The robot's right forearm is a hollow sleeve in two halves; this one faces the body and takes the screw heads. Origin: elbow axis on the seam. The arm runs down, z points toward the body.

The upper arm's fork leaves 5.75 mm to this side. Its bridge is 8.6 mm above the axis, under a round collar 19.4 mm across. The elbow must bend forward from 0 to 100° and stop at both ends. A fixed 10.1 mm pin passes, with sixteen flutes. A 3 mm ball, centred 6.2 mm below the axis, clicks over them on a spring 3 mm wide and 9.5 mm long when fitted. The ball must not jump out before the pin is in.

The fist's neck is 16 × 12 mm. Its flange, 20.4 × 16.4 mm, lies 38.9 to 40.5 mm down, and the fist begins at 42.4 mm. The outer half has 4.4 mm screw posts at 27 mm down, 7 mm either side. Their spigots stand 1.2 mm past the seam, and take 2 × 8 mm tapping screws with 3.8 mm heads.

Children lift the robot by its fist: 32 N. Yearly: 50,000.

Because the fist's flange must be trapped, the sleeve closes round it, and this half ends in a cuff wall 1.6 mm thick with half of the neck's opening. It carries half of the 32 N. The flange bears on the lip round the opening, up to 8.5 mm from the sleeve that holds the cuff wall: 16 N × 8.5 mm on a section 28 mm long and 1.6 mm thick gives about 11 MPa. ABS yields at about 40 MPa, so it is ample and stands drops.

The elbow end is a tongue of 8 mm radius that reaches 5.6 mm from the seam, 0.15 mm clear of the fork. Its bore is 10.3 mm. Half of the ball's channel lies in the seam, 3.2 mm wide, with a mouth narrowed to 2.55 mm that keeps the 3 mm ball in until the pin cams it back.

A lug behind the tongue meets the fork's bridge when the arm is straight. A scoop in front takes the fork's collar and stops the bend at 100°.

Two 7 mm bosses take the screw heads in wells and socket over the other half's spigots. The half is injection moulded and draws straight off the seam; the core forms cuff and scoop.

The model, in CadQuery:

```python
"""Right forearm inner."""

from math import copysign, cos, radians, sin, sqrt, tan
import cadquery as cq


def slope(angle):
    return tan(radians(angle))


def polar(radius, angle, centre=(0, 0)):
    return centre[0] + radius * cos(radians(angle)), centre[1] + radius * sin(radians(angle))


def oblong(x0, y0, x1, y1):
    return [(x0, y0), (x1, y0), (x1, y1), (x0, y1)]


ELBOW_RANGE = 100
THIN_WALL = 1.6
DRAFT = 0.7
LEAST_DRAFT = 0.6
SHUT_DRAFT = 4
PLAY = 0.15
FAR = 70  # beyond every shell
CLEAR_D = 2.3
WELL_D = 4.4
BOSS_D, WELL_BOSS_D, SPIGOT_H, SEAT_H = 4.4, 7, 1.2, 3
BALL_D = 3
SPRING_D = 3
SPRING_WIRE = 0.55
SPRING_FITTED = 9.5
SPRING_SEAT = sqrt((BALL_D / 2) ** 2 - (SPRING_D / 2 - SPRING_WIRE) ** 2)
CLICK_SPRING_END = SPRING_SEAT + SPRING_FITTED
FORK_W = 12.9
FORK_GAP = 5.75
CHEEK_D = 16.4
FORK_COLLAR_D = 19.4
BRIDGE_Y = 8.6
ELBOW_PIN_D = 10
ELBOW_BALL = ELBOW_PIN_D / 2 + 1.2
BALL_LIP_D, BALL_LIP_R, BALL_LIP_L = 2.55, 5.2, 0.7  # the narrow mouth that keeps the ball in the forearm until the pin is in
FOREARM = [(10.4, -8.7), (15.2, -33.4), (16.6, -33.8), (17.3, -35), (17.4, -41.4), (16.4, -42.2)]
FOREARM_SCREWS = [(-7, -27), (7, -27)]
WRIST = (8, 6)


def grown(points, by):
    """A closed outline moved outward."""
    ring = [cq.Vector(x, y, 0) for x, y in points]
    turn = copysign(1, sum(a.cross(b).z for a, b in zip(ring, ring[1:] + ring[:1])))
    normals = [(b - a).normalized().cross(cq.Vector(0, 0, turn)) for a, b in zip(ring, ring[1:] + ring[:1])]
    return [(p + (m + n) * (by / max(1 + m.dot(n), 0.3))).toTuple()[:2] for p, m, n in zip(ring, normals[-1:] + normals, normals)]


def prism(points, z0, z1, draft=DRAFT):
    """The outline at z0, growing by its draft toward z1; a negative draft narrows it."""
    return (
        cq.Workplane("XY", origin=(0, 0, z0))
        .polyline(points).close()
        .workplane(offset=z1 - z0)
        .polyline(grown(points, abs(z1 - z0) * slope(draft))).close()
        .loft(ruled=True)
    )


def post(d, z0, z1, at=(0, 0), draft=DRAFT):
    """A round post or hole, d across at z0, growing by its draft toward z1."""
    high, foot = abs(z1 - z0), cq.Plane((*at, z0), (0, 1, 0), (0, 0, z1 - z0))
    cone = cq.Solid.makeCone(d / 2, d / 2 + high * slope(draft), high)
    return cq.Workplane(obj=cone.moved(cq.Location(foot)))


def leaning(opening, top, way):
    """Leans the outer end of an opening in the rim of a shell, so that the core which rises into it shuts on the cavity at an angle."""
    end = cq.Plane(top, normal=(way[0], way[1], slope(SHUT_DRAFT)))
    return opening.cut(cq.Workplane(end).rect(2 * FAR, 2 * FAR).extrude(FAR))


def forearm_body(wall=0):
    """Half of the tapered sleeve with its cuff."""
    side = FOREARM if not wall else [
        (FOREARM[0][0] - wall, FOREARM[0][1]),
        (FOREARM[1][0] - wall, FOREARM[1][1] - 1),
        (FOREARM[4][0] - wall - 0.2, FOREARM[2][1] - 1.2),
        (FOREARM[4][0] - wall - 0.2, FOREARM[5][1]),
    ]
    top, (r1, end) = side[0][1], side[-1]
    low, high, base = end + wall - 0.05, top - wall - 0.1, -1 if wall else 0
    lean = slope(DRAFT)
    span = (
        cq.Workplane("YZ")
        .polyline([
            (low + base * lean, base),
            (high - base * lean, base),
            (high - FAR * lean, FAR),
            (low + FAR * lean, FAR),
        ])
        .close()
        .extrude(FAR, both=True)
    )
    return (
        cq.Workplane("XY")
        .polyline([(0, top), *side, (r1 - 0.2, end - 0.2), (0, end - 0.2)])
        .close()
        .revolve(360, (0, 0, 0), (0, 1, 0))
        .intersect(span)
    )


def elbow_scoop(wall=0):
    """The room that the collar of the fork takes when the elbow is bent to its stop; with a wall, the pad behind it."""
    bend, r = 90 + ELBOW_RANGE + 0.2, FORK_COLLAR_D / 2 + 0.05
    if wall:
        return prism([polar(a, bend, polar(b, bend + 90)) for a, b in oblong(BRIDGE_Y - 0.1 - wall, 0, 30, r + wall)], -2, FAR / 4)
    reach, way = BRIDGE_Y + 0.15, polar(-1, bend)
    rod = cq.Solid.makeCylinder(r, FAR / 2 - reach + 2 * r, cq.Vector(*polar(FAR / 2, bend), 0), cq.Vector(*way, 0))
    return leaning(cq.Workplane(obj=rod), (*polar(reach, bend), r), way)


def wrist_notch():
    wide, high = WRIST
    end = FOREARM[-1][1]
    wrist = prism(oblong(-wide - 0.05, end - 1, wide + 0.05, end + THIN_WALL + 0.3), high + 0.05, -1, LEAST_DRAFT)
    return leaning(wrist, (0, end - 0.15, high), (0, -1))


def click_channel():
    guide, seat = BALL_D / 2 + 0.1, -ELBOW_BALL - CLICK_SPRING_END
    channel = [(0, 0.2 - BALL_LIP_R), (BALL_LIP_D / 2, 0.2 - BALL_LIP_R), (BALL_LIP_D / 2, -BALL_LIP_R), (guide, -BALL_LIP_R - BALL_LIP_L), (guide, seat), (0, seat)]
    return cq.Workplane("XY").polyline(channel).close().revolve(360, (0, 0, 0), (0, 1, 0))


r, wide = CHEEK_D / 2 - 0.2, FORK_GAP - PLAY
neck = [(-r + 2.6, -2), (-r + 2.6, FOREARM[0][1] - 2), (r - 1, FOREARM[0][1] - 2), (r - 1, -2)]

room = (
    forearm_body(THIN_WALL)
    .cut(elbow_scoop(THIN_WALL))
    .union(post(2 * (r - THIN_WALL), -1, wide - 2, draft=-DRAFT))
    .cut(prism(oblong(-2.6, -ELBOW_BALL - CLICK_SPRING_END - 1.2, 2.6, -BALL_LIP_R), 0, FAR / 4))
)
for at in FOREARM_SCREWS:
    room = room.cut(post(WELL_BOSS_D, 0, FAR, at))

forearm = (
    forearm_body()
    .union(post(2 * r, 0, wide, draft=-DRAFT))
    .union(prism(neck, 0, wide, -DRAFT))
    # stops the straight arm on the bridge of the fork
    .union(prism([(2, 2), (r - 0.1, 0), (r - 1.6, BRIDGE_Y - 0.05), (2, BRIDGE_Y - 0.05)], 0, wide, -DRAFT))
    .cut(room)
    .cut(elbow_scoop())
    .cut(wrist_notch())
    .cut(click_channel())
    .cut(cq.Workplane("XY").circle(ELBOW_PIN_D / 2 + PLAY).extrude(FORK_W))
)

# Socket for the other half's spigot, clearance hole and well for the head.
for at in FOREARM_SCREWS:
    forearm = (
        forearm
        .cut(post(BOSS_D + 2 * PLAY, SPIGOT_H, -1, at))
        .cut(post(CLEAR_D, 0, FAR / 2, at, 1))
        .cut(post(WELL_D, SEAT_H, FAR, at, LEAST_DRAFT))
    )

result = forearm
```
